This part steers the left side of a cartridge tray: first straight back, then down. x is from the mouth's centre plane, y from the drive's front, z from the deck.

- Tray rollers, 7 mm across, x -57.3 to -55.5: axes at y 19.5 and 46.5, z 19. They run back 17 mm, then sink up to 6.25. The end of the run loads this side with up to 25 N.
- The case's side is at x -58.2.
- The slide that moves the tray has its outer face at x -55.4 and its lower edge at z 2.4. Its two 2.9 mm pins reach x -58.0 at z 5.4, start at y 7 and 60 and travel 29.5. This side must carry them but not stop them.
- The pins enter from the side at assembly.
- Deck threads: M2.5 at x -48.8, y 13.5 and 88. In front of y 6 the deck lies 6 mm lower.
- The sunk tray comes within 2.4 of the deck between y 19 and 82. Its flared front edge, at x -55.2, y 19 to 22, sinks to z 13.7.
- The seated cartridge's underside is at z 5.1.
- 30,000 a year; dry indoor air.

Rollers and pins would wear a painted or bare sheet edge; acetal runs quietly and can be moulded with every cam face in one piece. The wall is 2.4 mm thick.

The rollers run on its top edge at z 15.5. After 17 mm they meet two notches. Behind the first, the wall rises to z 21, 2 mm above the roller's axis, and ends the run. That wall is 2.5 mm long, so 25 N at the axis gives 6 x 25 x 3.5/(2.4 x 2.5²) = 35 MPa. The second notch slopes away at the rear, so only one face locates the tray.

Two slots, 3.1 mm high, carry the slide's pins. They are 0.4 mm longer than the travel at each end, so they never act as stops.

The screw ears stand at y 13.5 and 88, outside the sunk tray. Their forks are open sideways, along the mould's draw. A 0.5 mm pocket clears the tray's flared edge, and a thin nose at the front passes under the cartridge.

The part in FreeCAD (millimetres):

```python
"""Left guide. The tray's rollers run along its top and drop into its notches; its greased slots carry the cam slide.
x = 0 is the mouth's centre plane and y = 0 the drive's front, but the deck lies at z = 44. GUIDE_SCREWS and MOUTH_X count x from the drive's middle."""

import math

import FreeCAD as App
import Part
from FreeCAD import Vector

FRONT = 0.5
FLOOR = 44
MOUTH_X = -13.2
GUIDE_HALF = 55.7
GUIDE_T = 2.4
RUN_IN, CAM_RUN, RELEASE, CAM_SLOPE = 17, 10, 2.5, 0.5  # the slide carries the tray in, sinks it to seat the cartridge, and at last sinks it a little more
STROKE = RUN_IN + CAM_RUN + RELEASE
DROP = (CAM_RUN + RELEASE) * CAM_SLOPE
ROLLER_Y = (19.5, 46.5)
ROLLER_Z = 63
ROLLER_D = 7
PIN_D = 2.9
PEG_Y = (7, 60)
PEG_Z = 49.4
GUIDE_SCREWS = ((-62, 13.5), (-62, 88))
EAR_T, NOSE_Y = 2, 2.8


def outline(corners, placement):
    """A face from corners (u, v) or (u, v, radius)."""
    points = [Vector(c[0], c[1], 0) for c in corners]
    bends = []
    for i, corner in enumerate(corners):
        p = points[i]
        if len(corner) == 2:
            bends.append([p])
            continue
        radius = corner[2]
        back = (points[i - 1] - p).normalize()
        ahead = (points[(i + 1) % len(points)] - p).normalize()
        half = back.getAngle(ahead) / 2
        reach = radius / math.tan(half)
        middle = (back + ahead).normalize() * (radius / math.sin(half) - radius)
        bends.append([p + back * reach, p + middle, p + ahead * reach])
    edges = []
    for i, bend in enumerate(bends):
        edges.append(Part.LineSegment(bends[i - 1][-1], bend[0]).toShape())
        if len(bend) == 3:
            edges.append(Part.Arc(*bend).toShape())
    face = Part.Face(Part.Wire(edges))
    face.Placement = placement
    return face


inner, outer, top, r = -GUIDE_HALF, -(GUIDE_HALF + GUIDE_T), ROLLER_Z - ROLLER_D / 2, ROLLER_D / 2 + 0.1
end = GUIDE_SCREWS[1][1] + 6.5
(a, b), low = (y + RUN_IN for y in ROLLER_Y), top - DROP - 0.3
edge = [(a - r, top, 0.3), (a - r, low, 2), (a + r, low, 2), (a + r, 65, 0.8), (a + r + 2.5, 65, 0.8), (a + r + 2.5, top, 0.5),  # the high wall ends the run in
        (b - r, top, 0.3), (b - r, low, 2), (b + 2, low, 2), (b + 2 + STROKE - RUN_IN, top, 2)]
nose = [(-58.1, 43), (-52, 43), (-52, 47.5), (-48.8, 47.5), (-48.8, 48.6), (-53.2, 48.7), (-55.7, 52), (-55.7, top), (-58.1, top),
        (-58.1, 48.2), (-53.8, 48.1, 1.2), (-53.8, 45.5, 1.2), (-58.1, 45.4)]  # its ledge stays under the cartridge's seat

side = App.Placement(Vector(inner, 0, 0), App.Rotation(Vector(1, 1, 1), 120))  # u along y, v along z
wall = outline(
    [(NOSE_Y, FLOOR), (end, FLOOR), (end, top, 0.5), *edge[::-1], (NOSE_Y, top)], side
).extrude(Vector(outer - inner, 0, 0))
front = outline(
    nose, App.Placement(Vector(0, FRONT + 0.9, 0), App.Rotation(Vector(1, 0, 0), 90))
).extrude(Vector(0, NOSE_Y - FRONT - 0.9, 0))

slots = []
pin_r = (PIN_D + 0.2) / 2
for y in PEG_Y:
    y1, y2 = y - 0.4, y + STROKE + 0.4  # 0.4 to spare at each end, so that they never stop the pins
    p1, p2 = Vector(inner, y1, PEG_Z - pin_r), Vector(inner, y2, PEG_Z - pin_r)
    p3, p4 = Vector(inner, y2, PEG_Z + pin_r), Vector(inner, y1, PEG_Z + pin_r)
    slot = Part.Wire([
        Part.LineSegment(p1, p2).toShape(),
        Part.Arc(p2, Vector(inner, y2 + pin_r, PEG_Z), p3).toShape(),
        Part.LineSegment(p3, p4).toShape(),
        Part.Arc(p4, Vector(inner, y1 - pin_r, PEG_Z), p1).toShape(),
    ])
    slots.append(Part.Face(slot).extrude(Vector(outer - inner, 0, 0)))

y, z = RUN_IN + 3.5, top - 0.75
lip = outline(
    [(y - 2, z - 1.75, 0.5), (y + 2, z - 1.75, 0.5), (y + 2, z + 1.75), (y - 2, z + 1.75)], side
).extrude(Vector(-0.5, 0, 0))  # for the tray's entry lip
result = wall.fuse(front).cut(slots[0]).cut(slots[1]).cut(lip)

for x, y in ((u - MOUTH_X, v) for u, v in GUIDE_SCREWS):  # forked ears
    tip = x + 3
    draft = (tip - inner) * math.tan(math.radians(0.6))
    ear_top = FLOOR + EAR_T + 0.04
    # the wedge narrows along its own y, which is then turned to x
    ear = Part.makeWedge(
        FLOOR, inner, y - 4.2, y - 4.2 + draft, FLOOR + draft,
        ear_top, tip, y + 4.2, y + 4.2 - draft, ear_top - draft,
    )
    ear.rotate(Vector(0, 0, 0), Vector(1, 1, 1), -120)
    fork = outline(
        [(x + 3.5, y - 1.4), (x - 1.3, y - 1.3, 1.2), (x - 1.3, y + 1.3, 1.2), (x + 3.5, y + 1.4)],
        App.Placement(Vector(0, 0, FLOOR), App.Rotation()),
    ).extrude(Vector(0, 0, 3))
    result = result.fuse(ear).cut(fork)

result = result.removeSplitter()
Part.show(result)
```
